Each end of a tool cabinet is closed by a panel that also takes standard tool hooks, which need 10 mm square holes at 38 mm pitch. It stands between two posts 322 mm apart, and between a deck and a top tray 759 mm apart. The posts' faces toward it reach 10 mm further into the cabinet than its outer surface. Two slide uprights are welded to its inside, on strips from 140 to 154 mm either side of the centre line; they pass the drawers' load to the posts, so the panel bears only the hooks. It has another colour than the frame and goes in after painting, leaned in through the front. Yearly need: 6,000.

With only hooks to carry, 0.8 mm DC01 is enough, stiffened by a 10 mm flange along each upright edge. The flanges lie against the posts' faces and locate the panel.

It is 321 mm wide, which leaves 0.5 mm at each post before paint, and 757 mm high, which leaves 2 mm in all between deck and tray so that it can be stood up inside the finished frame.

The holes come in three bands of four rows, eight to a row: 96 in all. A turret punch makes them with a single square tool, and the 28 mm webs between them are far wider than the sheet is thick. Eight columns end 138 mm from the centre line, just short of the strips where the uprights are welded; a ninth would run into them. The flanges are folded on the brake after punching.

CAD program (CadQuery, mm):

```python
"""Side panel."""

import cadquery as cq

THIN = 0.8
DECK_Z = 207
TRAY_Z = 966
POST_Y = 161
PANEL_FLANGE = 10
PANEL_PLAY = 0.5
PEG_HOLE, PEG_PITCH, PEG_COLUMNS, PEG_ROWS = 10, 38, 8, 4
PEG_BANDS = [106 + 7 * PEG_PITCH * k for k in range(3)]  # middles, above the deck


def channel(t, half, depth, height):
    """Bent sheet channel, open towards +y, with an inside bend radius of t."""
    outer = (
        cq.Workplane("XY")
        .box(2 * half, depth, height, centered=(True, False, False))
        .edges("|Z and <Y")
        .fillet(2 * t)
    )
    inner = (
        cq.Workplane("XY", origin=(0, t, 0))
        .box(2 * (half - t), depth - t, height, centered=(True, False, False))
        .edges("|Z and <Y")
        .fillet(t)
    )
    return outer.cut(inner)


part = channel(
    THIN, POST_Y - PANEL_PLAY, PANEL_FLANGE, TRAY_Z - DECK_Z - 4 * PANEL_PLAY
).translate((0, 0, PANEL_PLAY))

# standard tool-hook grid, 10 square at 38
for z in PEG_BANDS:
    pegs = (
        cq.Workplane("XZ", origin=(0, 0, z))
        .rarray(PEG_PITCH, PEG_PITCH, PEG_COLUMNS, PEG_ROWS)
        .rect(PEG_HOLE, PEG_HOLE)
        .extrude(-THIN)
    )
    part = part.cut(pegs)

result = part
```
